Six leads of up to 2 mm pass from a resin antenna mast into the dry hull of a 300 m underwater vehicle through this part, which also holds the mast down. Measured from the hull's top, the 4 mm aluminium wall has a 13.5 mm hole and a spot face 22.5 mm wide and 1.1 mm deep; the mast has a recess 35.6 mm long and 24.6 mm wide up to 6 mm, an 11 mm wide chamber above that, and captive M3 nuts at 12 mm on a 22 x 18 mm rectangle. Two opposed M5 cone points, 9.9 mm below the hull's top, pull with 1.2 kN, cables lie 18 mm down, and potting resin that fills mast and part is pushed inward by 3 MPa; the yearly need is 60.

Neither the lift nor the clamping may pull on the potting, so metal carries both. A plate 35 mm long, 24 mm wide and 3 mm thick is screwed to the mast's nuts, and a 22 mm flange below it lands on the hull's spot face. The flange's underside has a groove 1.15 mm deep for a 1.5 mm O-ring, which squeezes it 23%.

The bore is 6 mm through the shank and opens to 8 mm above. The shoulder between them stops the potting, which the sea pushes with 3 MPa x 50 mm² = 150 N.

The 13 mm shank has a 9 mm waist over a 45 degree cone, on which the side points press to draw it down. Round the bore 35 mm² of metal is left there, so 1.2 kN gives 34 MPa.

It is turned from 6061-T6 to match the hull in seawater, then its flats, holes and groove are milled. A short 10.6 mm pilot enters the mast's chamber and centres it sideways.

The part in CadQuery (millimetres):

```python
"""Mast stem. Passes the mast's leads. Its plate is screwed to the shell, so that no load passes the potting, which the sea presses onto a shoulder in its bore."""

from math import sqrt
import cadquery as cq

HULL_R = 60
CLEAR = {2.5: 2.7, 3: 3.4, 4: 4.5}  # ISO 273 clearance holes
BORE_R = 56
FACE_GROOVE = (2.1, 1.15)  # width and depth of a face seal's groove for 1.5 mm cord
EDGE = 0.4
POST_DOWN = 15
STEM_D = 13
STEM_WAIST_D = 9
STEM_BORE = 6
STEM_WELL_D = 8
STEM_WELL_FLOOR = 2
STEM_BOSS_D, STEM_SPOT, STEM_RING_D, STEM_PILOT_D, STEM_UP = 22, 1.1, 16, 10.6, 8.5
PLATE_D = 35
PLATE_W = 24
PLATE_FROM = 3
PLATE_TO = 6
PLATE_SCREWS = (22, 18)
SADDLE_W = 20
SADDLE_H = 10
SADDLE_TOP = sqrt(BORE_R ** 2 - (SADDLE_W / 2) ** 2)
GRIP_Z = SADDLE_TOP - SADDLE_H / 2 - HULL_R


def round_piece(points):
    """A round piece from half of its section, as (z, r)."""
    return cq.Workplane("ZX").polyline(points).close().revolve(360, (0, 0, 0), (1, 0, 0))


def ring_groove(z, width, inner, outer):
    return round_piece([(z, inner), (z + width, inner), (z + width, outer), (z, outer)])


def post_foot(r, spot, flange_r):
    """A post from its end inside the hull to the rim of its flange, as (z, r)."""
    return [(-POST_DOWN, r - 0.5), (0.5 - POST_DOWN, r), (-spot, r), (-spot, flange_r)]


def post_waist(r, waist_r):
    """The cone that the two opposed M5 screws bear on, and the room for their points."""
    return [(GRIP_Z + waist_r - r, r), (GRIP_Z, waist_r), (GRIP_Z + 3, waist_r), (GRIP_Z + 3, r)]


STEM_FOOT = [*post_foot(STEM_D / 2, STEM_SPOT, STEM_BOSS_D / 2), (PLATE_FROM, STEM_BOSS_D / 2), (PLATE_FROM, PLATE_D / 2)]
STEM_HEAD = [(STEM_UP, STEM_PILOT_D / 2 - EDGE), (STEM_UP - EDGE, STEM_PILOT_D / 2), (PLATE_TO, STEM_PILOT_D / 2), (PLATE_TO, PLATE_D / 2)]
STEM_WAIST = post_waist(STEM_D / 2, STEM_WAIST_D / 2)

result = (
    round_piece([(-POST_DOWN, STEM_BORE / 2), *STEM_FOOT, *STEM_HEAD[::-1], (STEM_UP, STEM_BORE / 2)])
    .intersect(cq.Workplane("XY").box(2 * PLATE_D, PLATE_W, 2 * PLATE_D))
    .cut(round_piece(STEM_WAIST))
    .cut(ring_groove(-STEM_SPOT, FACE_GROOVE[1], STEM_RING_D / 2, STEM_RING_D / 2 + FACE_GROOVE[0]))
    .copyWorkplane(cq.Workplane("XY", origin=(0, 0, STEM_UP)))
    .pushPoints([(0, 0)])
    .hole(STEM_WELL_D, STEM_UP - STEM_WELL_FLOOR)
    .rarray(*PLATE_SCREWS, 2, 2)
    .hole(CLEAR[3])
)
```
